Loose carbon granules clean the helium of a compressor. They lie in an upright vessel between two felt pads, and each pad needs a stiff, gas-permeable backing on its outer side.
- Vessel bore: 107.1 mm. The upper backing must slide down it by hand and follow the bed as it settles.
- The lower one rests on a central tube, 50 mm outside and 46 mm inside.
- On the upper one stands a central coil spring, 50 mm outside, of 3.5 mm wire.
- Felt pads: 107.3 mm across, 10 mm thick. They hold back the dust, so the backing needs no fine mesh.
- Load: about 125 N from spring and bed, spread over the felt.
- Flow: 3 g/s of helium, upward, through 10 mm ports.
- Both places should take the same part: 600 a year.

Both backings are loaded in the same way, at a ring near radius 24 mm on one side and over the whole felt on the other. One flat disc therefore serves twice.

It is laser cut from 1.5 mm stainless sheet, which needs no coating inside the gas circuit. At 106.5 mm it has 0.3 mm of play all round, so it slides without letting the felt past its edge.

There are 57 holes of 6 mm: one in the middle and rings at radii 14, 33 and 45 mm. Between radii 17 and 30 mm the sheet stays solid, because tube and spring bear there and would cover any holes. The open area is 1,612 mm², twenty times that of a port.

Bending is greatest where tube or spring bears, on a circle of about 24 mm radius and 151 mm length. Outside it lie 100 N at a lever of 16.5 mm: 100 × 16.5 / 151 = 10.9 N mm per mm, or 6 × 10.9 / 1.5² = 29 MPa.

The part in build123d (millimetres):

```python
"""Bed screen."""

import math
from build123d import *

VESSEL_D = 114.3
VESSEL_WALL = 3.6
VESSEL_BORE = VESSEL_D - 2 * VESSEL_WALL
SCREEN_T = 1.5
UP = (Align.CENTER, Align.CENTER, Align.MIN)


def polar(r, angle, about=(0, 0)):
    return about[0] + r * math.cos(math.radians(angle)), about[1] + r * math.sin(math.radians(angle))


def disc(d, z0, z1, places=((0, 0),), plane=Plane.XY, mode=Mode.ADD):
    """Cylinders square to the plane, from z0 to z1."""
    with BuildSketch(plane.offset(z0)) as circles:
        with Locations(*places):
            Circle(d / 2)
    extrude(circles.sketch, amount=z1 - z0, dir=plane.z_dir, mode=mode)


def bore(d, z0, z1, places=((0, 0),), plane=Plane.XY):
    disc(d, z0, z1, places, plane, Mode.SUBTRACT)


def circle_of(r, count, start=0):
    return [polar(r, start + k * 360 / count) for k in range(count)]


with BuildPart() as screen:
    Cylinder(VESSEL_BORE / 2 - 0.3, SCREEN_T, align=UP)
    bore(6, 0, SCREEN_T, [(0, 0)] + circle_of(14, 8) + circle_of(33, 20) + circle_of(45, 28))

result = screen.part
```
